A screwed-on steel door, 1120 x 272 mm, closes the electrical box on our cart. Please seal it against dust and splashes. It comes off for service a few times a year.

From the door's middle, the box's flat seat begins 116 mm up and down, 530 mm to the left and 527 mm to the right, and runs to the door's edge. Fourteen M5 screws pass through the seat: at -545 and 545 mm across, 80 mm up and down; and at -510, -280, -50, 180 and 410 mm across, 128 mm up and down. Each has a steel ring, 9 mm outside and 2 mm thick, which keeps door and seat exactly 2 mm apart. One door per cart, so 60 a year.

With the gap fixed at 2 mm by the rings, the sealing sheet only has to be thicker than that. Closed-cell foam of 3 mm is squeezed by a third: enough to close small waves in the sheet metal, and soft enough for M5 screws 230 mm apart.

I cut it as one closed frame, so there are no joints at the corners to leak. It is 1120 x 272 mm outside, with an opening of 1054 x 232 mm that follows the seat. Only on the left does the foam stand 3 mm past the seat's edge; the other 30 mm of its width lie on the seat.

The fourteen holes are 9 mm, so the rings sit in them and locate the foam. Along the top and bottom 7.5 mm of foam remain between hole and opening, which keeps the seal unbroken on the inner side of every screw.

It is laser-cut from sheet, since 60 a year do not pay for a cutting die.

The model, in OpenSCAD:

```openscad
// Door gasket. The origin is the middle of the whole box front, so the door's middle lies at x = 165.

$fn = 96;

SCREW_EDGE = 15;
FOAM_T = 3;  // closed-cell EPDM, free and squeezed
GASKET_T = 2;
GASKET_SPACER = [5.3, 9, GASKET_T];
BOX = [1380, 224, 140];
BOX_T = 2;
BOX_BRIM = 35;
BOX_LIP = 24;
BOX_FRONT = [BOX.x + 2 * BOX_BRIM, BOX.y + 2 * BOX_LIP];
SWITCH_PANEL_L = 330;
DOOR = [BOX_FRONT.x - SWITCH_PANEL_L, BOX_FRONT.y];
DOOR_AT = [SWITCH_PANEL_L / 2, 0];
JAMB_X = SWITCH_PANEL_L - BOX_FRONT.x / 2;
LIP_SCREW_XS = [-575, -345, -115, 115, 345, 575];
LIP_SCREW_RISE = 16;
BRIM_SCREW_PITCH = 160;

function corners(across, up) = [for (i = [-1, 1], j = [-1, 1]) [i * across / 2, j * up / 2]];

BRIM_SCREWS = corners(BOX_FRONT.x - 2 * SCREW_EDGE, BRIM_SCREW_PITCH);
JAMB_SCREWS = [for (p = corners(2 * SCREW_EDGE, BRIM_SCREW_PITCH)) p + [JAMB_X, 0]];
LIP_SCREWS = [for (way = [1, -1], x = LIP_SCREW_XS) [x, way * (BOX.y / 2 + LIP_SCREW_RISE)]];
FRONT_SCREWS = concat(JAMB_SCREWS, BRIM_SCREWS, LIP_SCREWS);
DOOR_SCREWS = [for (p = FRONT_SCREWS) if (p.x > JAMB_X) p];

module rounded_rectangle(width, height, radius) {
    offset(r = radius)
        square([width - 2 * radius, height - 2 * radius], center = true);
}

// Through holes along z.
module holes(points, d) {
    for (p = points)
        translate(p) circle(d = d);
}

linear_extrude(height = FOAM_T)
    difference() {
        translate(DOOR_AT)
            rounded_rectangle(DOOR.x, DOOR.y, 6);
        translate(DOOR_AT)
            rounded_rectangle(DOOR.x - 2 * (BOX_BRIM - BOX_T), BOX.y + 4 * BOX_T, 3);
        holes(DOOR_SCREWS, GASKET_SPACER[1]);
    }
```
